- Guard beside a hoist drum: it keeps a slack turn of line in its groove, and turns freely if touched.
- Datum: drum axis and mid-length. The roller's fixed 8 mm steel rod runs parallel, 91.2 mm from the axis.
- The wound line is 2.5 mm thick, and its outer surface lies at a radius of 67.75 mm.
- The drum's flanges have a radius of 76 mm and inner faces 136 mm apart. The roller works between them.
- Stops on the rod stand 135 mm apart.
- Line speed reaches 1.04 m/s. Contact is light and occasional.
- Wet outdoors, with no greasing.
- Eight a year.

A slack turn escapes only through a gap larger than the line, so every gap must stay well below 2.5 mm. A diameter of 46 mm leaves 91.2 - 67.75 - 23 = 0.5 mm over the wound line. A length of 134 mm leaves 1 mm to each flange. With 1 mm of end play between the stops, the roller can float 0.5 mm either way and still not touch a flange.

Acetal runs dry on a steel rod, does not scuff the line and changes size little when wet, which a 0.5 mm gap needs. At full line speed the roller turns at only about 430 rpm, so a plain 8.4 mm bore does without bearings.

It is turned from rod. The bore is long for its diameter, so it is drilled from both ends. The ends have 1.5 mm chamfers, so that no sharp edge meets the line.

The model, in build123d:

```python
"""Roller, its own axis on z and one end at z = 0. The drum's mid-length is at z = 67, and the drum's axis runs parallel, 91.2 to the side."""

from build123d import *

ROLLER_D = 46
ROLLER_LENGTH = 134
ROLLER_BORE = 8.4


def half_section(points):
    """The sketch of a turned piece, from (radius, height) corners."""
    with BuildSketch(Plane.XZ) as sketch:
        with BuildLine():
            Polyline(*points, close=True)
        make_face()
    return sketch.sketch


def bush(bore, d, length, edge=0.3):
    """The corners of a plain bush with broken outer edges."""
    return [(bore / 2, 0), (d / 2 - edge, 0), (d / 2, edge), (d / 2, length - edge), (d / 2 - edge, length), (bore / 2, length)]


ROLLER_SECTION = bush(ROLLER_BORE, ROLLER_D, ROLLER_LENGTH, 1.5)

with BuildPart() as part:
    revolve(half_section(ROLLER_SECTION), Axis.Z)

result = part.part
```
